A square armoured post on the vehicle's lid carries a tilting head with a live-fire target. This piece is the post's rear wall. It faces lead-core ball from 100 m and more. Heights are from the lid, widths from the post's centreline.

The side walls are 6 mm thick and 128 mm apart inside; this piece is welded to their rear edges. A 10 mm floor plate closes the post's bottom from inside. The head's lower edge is at 217.

Two arms of the head pass rearward through this wall. Together they fill 15 mm to each side, from height 182 up, and swing upward as the target falls. Their hinge lugs are welded to the outer face from 17 to 32 mm on each side, between heights 168 and 208. They bring in 2 kN vertically, from a pin 25 mm behind that face. A 6 mm armour shroud on the lugs covers the hinge and the arms' opening from behind and from both sides, between heights 162 and 218. Rain that enters must drain. 60 a year.

Bending the whole post from one plate would need wide radii in armour steel, so its walls are flat and welded. This one is 6 mm wear steel of 450 HB, laser cut to 132 × 213 mm.

The width laps 2 mm on each side wall's edge. The lap backs the weld, and the remaining 4 × 6 mm corner is filled from outside with a throat of about 3.3 mm. Two seams of 213 mm then carry the 2 kN at 1.4 MPa of mean shear. The pin's lever of 25 mm adds 50 N m near the top. If only the 40 mm of each seam beside the lugs took it all, they would see 8 MPa of shear and 28 MPa from the tilt, about 29 MPa together, which the weld still bears easily. The top, at 213, stays 4 mm under the head.

A notch 34 mm wide and 37 deep is open at the top, so the arms can swing out. It clears them by 2 mm at each side and 6 below, and its edges line up with the lugs' inner faces. A 12 mm drain hole is centred at height 14; its lower edge lies 2 mm below the floor plate's top, so little water stays.

The model, in CadQuery:

```python
"""Post rear. Its outer face lies on z = 0, and z points into the post; y points up from the plate's middle, 106.5 above the lid.
The heights among the constants are from the ground, where the lid's top is at 548."""

import cadquery as cq

LID_TOP = 548
POST = 140
POST_T = 6
POST_TOP = 761
CORNER_LAP = 2  # of a plate on the edge of the next, which backs the weld
POST_INSIDE = POST - 2 * POST_T
NOTCH_W = 34
NOTCH_R = 6
NOTCH_LOW = 724
POST_DRAIN = (-34, 562)
POST_DRAIN_D = 12

POST_H, POST_MIDDLE, POST_FACE = POST_TOP - LID_TOP, (POST_TOP + LID_TOP) / 2, POST_INSIDE + 2 * CORNER_LAP

notch = (  # for the head's arms
    cq.Workplane("XY")
    .center(0, POST_H / 2)
    .rect(NOTCH_W, 2 * (POST_TOP - NOTCH_LOW))
    .extrude(POST_T)
    .edges("|Z")
    .fillet(NOTCH_R)
)

rear = (
    cq.Workplane("XY")
    .rect(POST_FACE, POST_H)
    .extrude(POST_T)
    .cut(notch)
)
drain = (
    cq.Workplane("XY")
    .center(POST_DRAIN[0], POST_DRAIN[1] - POST_MIDDLE)
    .circle(POST_DRAIN_D / 2)
    .extrude(POST_T)
)

result = rear.cut(drain)
```
